This part hinges a sprung wire bail on a wooden menu board and gives paper a landing and an edge to stop against. Datum: the board's left edge is x = 0, its face z = 0, the clip's middle y = 0.

- Hinge axis: x 6.5, z 6.3. The bail's 2.4 mm stubs can be held only from y ±27.5 to ±28.5. The bail is already formed and can't be threaded in.
- Its bar lands at x 25.9, underside at z 2.
- Its cranks, 2.4 mm wire centred 4.4 mm off the axis, point to 244° when shut (from +x towards +z). Stop them about 60° later.
- Two 4.9 mm coils surround the stubs. Their legs hang down and push towards +x with up to 17 N.
- Screws: M3, heads 5 × 1 mm, at x 18.3, y ±20, seated at z 1. Paper slides over them from +x.

A yank loads each stub with about 90 N towards −x. Height limit z 14. Damp wiping; 20,000 a year.

At 20,000 a year one pressing can do every job here. I use 1 mm DC01 steel, which forms easily, then tumble it and plate it in antique brass.

The platform's top is at z 2, where the bar lands, and a 35° skirt runs from it down to the board. The skirt's cut edge stands 1.2 mm high, so paper lying flat must be lifted over it; the slope leads it up only from there. Dimples 1 mm deep reach the board at the screws, so the heads finish level with the platform.

Behind it the sheet rises as a wall, the paper's stop. Its inner face is 3.7 mm from the axis, which clears the coils. The bend at its foot takes the spring legs and meets the cranks at 60.7°. The sheet then folds over as a roof and comes down as a back that stands on the board, so the hinge is propped on both sides.

An eye is bent down from each end of the roof. It is a fork with a 2.6 mm slot, open below, so it drops over the finished bail. Its prongs are then pinched in by 25° to keep the stub.

The model, in FreeCAD:

```python
"""Clip base. With no pinch the eyes are still open, as they leave the press."""

from math import acos, cos, degrees, radians, sin, tan

import FreeCAD as App
import Part
from FreeCAD import Vector

HOLE_X, HOLE_PITCH = 18.3, 40
HOLE_D = 3.4
HOLES = [(HOLE_X, side * HOLE_PITCH / 2) for side in (1, -1)]
SHEET = 1
PLATE_X, PLATE_W, PLATE_L = 8.3, 22, 72
FRONT_R, REAR_R = 3.5, 2.5
PLATFORM_H, SLOPE, BLEND_R = 2, 35, 0.8
DIMPLE_D = 7.4
RELIEF = 1.2  # slits beside the barrel
AXIS_X, AXIS_Z = 6.5, 6.3
AXIS = Vector(AXIS_X, 0, AXIS_Z)
BARREL_L, BEND_R, EYE_BEND_R = 57, 1, 0.5  # radii are inside the sheet
WALL_AT, ROOF_AT, BACK_AT = 3.7, 3.3, 2.7  # from the hinge's axis to their inner faces
ROOF_SLOPE = 25
BACK_LEAN = 20  # the back stands on the board
EYE_D, EYE_W = 2.6, 2.6
PRONG, PINCH = 3, 25  # each eye is a fork whose prongs are pinched in under the stub

# directions from the hinge's axis square to each face of the barrel
WALL, ROOF, BACK = 0, 90 - ROOF_SLOPE, 180 - BACK_LEAN


def half_tan(angle):
    return tan(radians(angle / 2))


def toward(angle, length, start=AXIS):
    return start + Vector(length * cos(radians(angle)), 0, length * sin(radians(angle)))


def bend(centre, radius, start, end):
    """Three points of an arc in the XZ plane."""
    return [toward(angle, radius, centre) for angle in (start, (start + end) / 2, end)]


def outline(*runs):
    """A closed wire through single points and three-point arcs, joined by straight lines."""
    edges = []
    last = runs[-1][-1]
    for run in runs:
        edges.append(Part.LineSegment(last, run[0]).toShape())
        if len(run) == 3:
            edges.append(Part.Arc(*run).toShape())
        last = run[-1]
    return Part.Wire(edges)


ROOT_X = AXIS_X + WALL_AT + SHEET + BLEND_R
WALL_L = BARREL_L - 2 * (SHEET + EYE_BEND_R)


def plate_outline(spread=0, z=0):
    front_x, front_y = PLATE_X + PLATE_W - FRONT_R, PLATE_L / 2 - FRONT_R
    rear_x, rear_y = PLATE_X + REAR_R, PLATE_L / 2 - REAR_R
    corners = []
    for x, y, r, start in (
        (front_x, front_y, FRONT_R, 0),
        (rear_x, rear_y, REAR_R, 90),
        (rear_x, -rear_y, REAR_R, 180),
        (front_x, -front_y, FRONT_R, 270),
    ):
        r += spread
        angles = [radians(start + turn) for turn in (0, 45, 90)]
        corners.append([Vector(x + r * cos(a), y + r * sin(a), z) for a in angles])
    return outline(*corners)


def edges_at(shape, z):
    return [e for e in shape.Edges if abs(e.CenterOfMass.z - z) < 0.01]


def platform(depth, below=1):
    """The solid under the platform's top face (depth 0) or under its underside (depth SHEET)."""
    top = PLATFORM_H - depth
    spread = (below + (SHEET - depth) / cos(radians(SLOPE))) / tan(radians(SLOPE))
    top_spread = spread - (top + below) / tan(radians(SLOPE))
    floor_r = DIMPLE_D / 2 + depth * half_tan(SLOPE)
    rim_r = floor_r + (PLATFORM_H - SHEET) / tan(radians(SLOPE))
    solid = Part.makeLoft([plate_outline(spread, -below), plate_outline(top_spread, top)], True, True)
    for x, y in HOLES:
        solid = solid.cut(Part.makeCone(floor_r, rim_r, PLATFORM_H - SHEET, Vector(x, y, SHEET - depth)))
    solid = solid.makeFillet(BLEND_R + SHEET - depth, edges_at(solid, top))
    return solid.makeFillet(BLEND_R + depth, edges_at(solid, SHEET - depth))


def bend_centre(angle_1, at_1, angle_2, at_2):
    """The centre of the bend between two faces of the barrel."""
    d1, d2 = at_1 - BEND_R, at_2 - BEND_R
    turn = radians(angle_2 - angle_1)
    return toward(angle_1 + 90, (d2 - d1 * cos(turn)) / sin(turn), toward(angle_1, d1))


FRONT_BEND = bend_centre(WALL, WALL_AT, ROOF, ROOF_AT)
REAR_BEND = bend_centre(ROOF, ROOF_AT, BACK, BACK_AT)


def barrel():
    """The barrel's sheet: up the wall, over the roof and down the back."""
    root = Vector(ROOT_X, 0, PLATFORM_H + BLEND_R)
    inner, outer = BEND_R, BEND_R + SHEET
    lean = radians(BACK_LEAN)
    foot = Vector(AXIS_X - (BACK_AT + AXIS_Z * sin(lean)) / cos(lean), 0, 0)
    section = outline(
        bend(root, BLEND_R + SHEET, 270, 180),
        bend(FRONT_BEND, inner, WALL, ROOF),
        bend(REAR_BEND, inner, ROOF, BACK),
        [foot],
        [toward(BACK, SHEET, foot)],
        bend(REAR_BEND, outer, BACK, ROOF),
        bend(FRONT_BEND, outer, ROOF, WALL),
        bend(root, BLEND_R, 180, 270),
    )
    return Part.Face(section).translated(Vector(0, -WALL_L / 2, 0)).extrude(Vector(0, WALL_L, 0))


def eye(pinch):
    """An eye about the hinge's axis, below its bend; the prongs point down and are turned in by so many degrees."""
    radius = (EYE_D + EYE_W) / 2
    inner, outer = EYE_D / 2, EYE_D / 2 + EYE_W
    length = PRONG - radius * radians(pinch)
    right, left = -pinch, 180 + pinch
    half_flat = degrees(acos((ROOF_AT - EYE_BEND_R) / outer))
    flat_start, flat_end = ROOF - half_flat, ROOF + half_flat
    section = outline(
        [toward(right - 90, length, toward(right, inner))],
        [toward(right - 90, length, toward(right, outer))],
        bend(AXIS, outer, right, flat_start),
        bend(AXIS, outer, flat_end, left),
        [toward(left + 90, length, toward(left, outer))],
        [toward(left + 90, length, toward(left, inner))],
        bend(AXIS, inner, left, right),
    )
    start = Vector(0, -(WALL_L / 2 + EYE_BEND_R), 0)
    return Part.Face(section).translated(start).extrude(Vector(0, -SHEET, 0))


def eye_bend():
    """The bend from the end of the roof down to an eye."""
    pivot = toward(ROOF, ROOF_AT - EYE_BEND_R)
    section = outline(
        [toward(ROOF, BEND_R, FRONT_BEND)],
        [toward(ROOF, BEND_R + SHEET, FRONT_BEND)],
        [toward(ROOF, BEND_R + SHEET, REAR_BEND)],
        [toward(ROOF, BEND_R, REAR_BEND)],
    )
    along_roof = toward(-ROOF_SLOPE, 1, Vector(0, 0, 0))
    return Part.Face(section).revolve(pivot, along_roof, 90).translated(Vector(0, -WALL_L / 2, 0))


pinch = PINCH

# the barrel's opening, with a round-ended slit at each end
slit_r, slit_y = RELIEF / 2, (WALL_L + RELIEF) / 2
opening = outline(
    [Vector(0, -slit_y - slit_r, 0)],
    [
        Vector(ROOT_X, -slit_y - slit_r, 0),
        Vector(ROOT_X + slit_r, -slit_y, 0),
        Vector(ROOT_X, -slit_y + slit_r, 0),
    ],
    [
        Vector(ROOT_X, slit_y - slit_r, 0),
        Vector(ROOT_X + slit_r, slit_y, 0),
        Vector(ROOT_X, slit_y + slit_r, 0),
    ],
    [Vector(0, slit_y + slit_r, 0)],
)

plate = Part.Face(plate_outline()).extrude(Vector(0, 0, PLATFORM_H))
plate = plate.cut(Part.Face(opening).extrude(Vector(0, 0, PLATFORM_H)))
for x, y in HOLES:
    plate = plate.cut(Part.makeCylinder(HOLE_D / 2, PLATFORM_H, Vector(x, y, 0)))

end = eye_bend().fuse(eye(pinch))
other_end = end.mirror(Vector(0, 0, 0), Vector(0, 1, 0))

result = platform(0).cut(platform(SHEET)).common(plate)
result = result.multiFuse([barrel(), end, other_end]).removeSplitter()
Part.show(result)
```
